- Brings the light of three white LEDs out through the front of a robotic mower's camera head, so that it can see at dusk.
- Datum: inner face of the head's front wall, z = 0, forward positive.
- Wall: 1.5 mm thick, with three 5 mm holes in a row, 8 mm apart.
- LEDs: in line with the holes, on a board whose face is at z −19.5. They need 2 mm in front of the board.
- The pocket behind the wall is 7 mm high at the holes and 50 mm wide.
- Rain and hose water strike the outside; none may get in round the light openings.
- Sun, 0 to 40 °C, an occasional knock from twigs. 60,000 a year.

The LEDs sit nearly 20 mm behind the wall, and bare holes would lose most of their light in the pocket. So each gets a solid light pipe that starts 2 mm from the board and ends outside.

Three loose pipes would be fiddly to fit and to seal. I join them with a bar of 26 × 6 × 1.6 mm that lies flat against the wall's inside and gives the glue a closed face round all three holes, 0.5 mm wide at its narrowest.

The piece is moulded in PC, which stands up to twigs better than acrylic. Each pipe grows from 3.6 mm at the LED to 4.4 mm near the bar; this is also the draft that lets it leave the mould. Through the wall it is 4.9 mm, 0.1 mm under the hole, so the pipes position the bar while the glue sets. The ends stand 0.8 mm proud with rounded edges, so water and dirt don't collect in front of the light. The rounding, of 1.4 mm, starts 0.6 mm inside the hole, so a groove up to 0.2 mm wide stays round each end; it can hold some dirt, but beside the light and outside the glue.

The part in build123d (millimetres):

```python
"""Lamp lens."""

from functools import cache
from math import radians, tan
from build123d import *

BROW_Y = -397
BROW_WALL = 1.5
LED_PITCH = 8
LAMP_Y = -376
LENS_BAR = (26, 6)


def outline(points, plane=Plane.XY, grow=0):
    """A face through corners (u, v) or (u, v, radius), with its sides moved out by grow."""
    corners = [Vector(p[0], p[1]) for p in points]
    turn = 1 if sum(a.cross(b).Z for a, b in zip(corners, corners[1:] + corners[:1])) > 0 else -1
    ends, arcs = [], []
    for k, p in enumerate(points):
        come, go = (corners[k] - corners[k - 1]).normalized(), (corners[(k + 1) % len(points)] - corners[k]).normalized()
        out = (come + go).cross(Vector(0, 0, turn)) / (1 + come.dot(go))
        at, convex = corners[k] + out * grow, 1 if come.cross(go).Z * turn > 0 else -1
        r = max(p[2] + convex * grow, 0.2) if len(p) > 2 else 0
        run = r * tan(radians(come.get_angle(go)) / 2)
        ends.append((at - come * run, at + go * run))
        arcs.append([Edge.make_tangent_arc(ends[-1][0], come, ends[-1][1])] if r else [])
    sides = [[Edge.make_line(a[1], b[0])] if (a[1] - b[0]).length > 1e-6 else [] for a, b in zip(ends, ends[1:] + ends[:1])]
    face = Face(Wire([edge for arc, side in zip(arcs, sides) for edge in arc + side]))
    return plane * (face if face.normal_at().Z > 0 else -face)


def oblong(width, length, r=0, x=0, y=0):
    """The corners of a rounded rectangle."""
    return [(x + u * width / 2, y + v * length / 2, r)[:3 if r else 2] for u, v in ((-1, -1), (1, -1), (1, 1), (-1, 1))]


def prism(points, z0, z1, draft=0, grow=0, plane=Plane.XY):
    """The outline at z0 carried to z1; with draft it narrows on the way."""
    start = outline(points, plane.offset(z0), grow)
    if not draft:
        return Solid.extrude(start, plane.z_dir * (z1 - z0))
    end = outline(points, plane.offset(z1), grow - abs(z1 - z0) * tan(radians(draft)))
    return Solid.make_loft([start.outer_wire(), end.outer_wire()], ruled=True)


def section(points):
    """A half section (r, z), to be revolved about z."""
    return outline(points, Plane.XZ)


def spun(points, places=((0, 0),)):
    """Round features of that half section, upright at each place."""
    solid = Solid.revolve(section(points), 360, Axis.Z)
    return [Pos(*place) * solid for place in places]


@cache
def make_lamp_lens():
    """Three light pipes on a bar; z runs forward from the inner face of the head's front wall."""
    reach = -BROW_Y + LAMP_Y - BROW_WALL - 2
    with BuildPart() as lens:
        add(prism(oblong(*LENS_BAR, 2), 0, -1.6))
        add(spun([(0, -reach), (1.8, -reach), (2.2, -1), (2.45, -1), (2.45, BROW_WALL + 0.8, 1.4), (0, BROW_WALL + 0.8)], [(k * LED_PITCH, 0) for k in (-1, 0, 1)]))
    return lens.part


result = make_lamp_lens()
```
